A robot's pedestal has a frame that carries the load, and panels that only close it in. This one closes the front and both front corners. Datum: the pedestal's centre, on the plate it stands on; x right, y rear, mm.

- Lid: underside 349 up. Its front edge is at y -268 for x ±120, and its corners are cut at 45 degrees to (±200, -188).
- The plate has M4 threads at (±80, -248). Once the panels stand, these are reached only from above, before the lid is on.
- The lid is held by an M4 screw from above at (0, -248).
- Side panels, 1.2 thick, have their outer faces at x ±200 and end at y -188. No gap may show there. Their top and bottom flanges point inward, 30 deep, and end at y -188 too.
- It must be replaceable on site when dented.
- Used indoors. Numbers: 150 a year.

No load passes through it, so 1.2 mm DC01 is enough, and this soft steel bends cleanly. The face and both 45 degree corners come from one blank, which leaves no joint on the corners people brush against.

Beyond each corner a 16 mm return runs on behind the side panel. It overlaps it by about 14 mm with a 0.3 mm gap, which closes the joint without a screw. At top and bottom the returns are notched, 4 mm high, to clear the side panels' flanges. Notches that ran on 9 mm into the 45 degree faces would show as four gaps, so these start at y -188.5, where the bend ends. The 45 degree faces keep their full height and still clear the flanges by 0.5 mm. For the 4 mm of each notch, this 0.5 mm line, which runs down the whole joint, has no return behind it. Flanges 30 mm deep at top and bottom stiffen the face and carry the fixings. They stop 4 mm short of the corner bends, with reliefs between, so the bends don't tear.

The lower screw holes are 5.2 mm for M4, because their place depends on a bend. Right above each, the top flange has a 10 mm hole for a long driver. Its middle hole takes a pressed-in M4 nut for the lid, as 1.2 mm of steel can't hold a thread.

CAD program (CadQuery, mm):

```python
"""Front panel."""

import cadquery as cq

SIDES = (1, -1)
TOP_Z, TOP_T = 306, 10
TOP_TOP = TOP_Z + TOP_T
LOOSE = 5.2  # for an M4 screw whose place depends on a bend or a weld
CLINCH = {3: (4.2, 6.3, 1.5), 4: (5.4, 7.9, 2), 6: (8.7, 11, 4)}  # shank, body, height
PED_X, PED_CHAMFER, PANEL_T = 200, 80, 1.2
LID_Z = 665
PANEL_H, PANEL_FLANGE, PANEL_SCREW = LID_Z - TOP_TOP, 30, 20
END_SCREW_X = 80


def panel_flanges(half):
    """The section of a panel with its top and bottom flange; its outer face lies at y = 0, its inside toward +y."""
    return (
        cq.Workplane("XY")
        .box(2 * half, PANEL_FLANGE, PANEL_H, centered=(True, False, False))
        .edges("|X and <Y")
        .fillet(2 * PANEL_T)
        .faces(">Y or <X or >X")
        .shell(-PANEL_T)
    )


def panel_holes(panel, screw):
    bottom = cq.Workplane("XY")
    top = cq.Workplane("XY", origin=(0, 0, PANEL_H))
    screws = [(s * screw, PANEL_SCREW) for s in SIDES]
    return (
        panel.copyWorkplane(bottom)
        .pushPoints(screws)
        .circle(LOOSE / 2)
        .cutBlind(PANEL_T)
        .copyWorkplane(top)
        .pushPoints(screws)
        .circle(10 / 2)  # for the driver
        .cutBlind(-PANEL_T)
        .copyWorkplane(top)
        .pushPoints([(0, PANEL_SCREW)])
        .circle(CLINCH[4][0] / 2)
        .cutBlind(-PANEL_T)
    )


def make_end_panel():
    """The face and both chamfers; the returns run on behind the side panels. The origin lies on the plate in the face's outside, 268 in front of the pedestal's centre."""
    face, wing = PED_X - PED_CHAMFER, PED_X - PANEL_T - 0.3
    side = [(face, 0), (wing, wing - face), (wing, wing - face + 16)]
    panel = (
        cq.Workplane("XY")
        .polyline([(-x, y) for x, y in side[::-1]] + side)
        .close()
        .extrude(PANEL_H)
        .edges("|Z and (not >Y)")
        .fillet(2 * PANEL_T)
        .faces(">Y or <Z or >Z")
        .shell(-PANEL_T)
    )
    reliefs = (
        cq.Workplane("XY")
        .pushPoints([(0, 0, 0), (0, 0, PANEL_H)])
        .box(2 * face - 5, 5, 7)  # bend reliefs
    )
    notches = (
        cq.Workplane("XY")
        .pushPoints([(s * wing, wing - face + 1, z) for s in SIDES for z in (0, PANEL_H)])
        .box(10, 20, 8, centered=(True, False, True))  # from the bend's end on, the returns clear the side panels' flanges
    )
    panel = panel.cut(reliefs).cut(notches).union(panel_flanges(face - 4))
    return panel_holes(panel, END_SCREW_X)


result = make_end_panel()
```
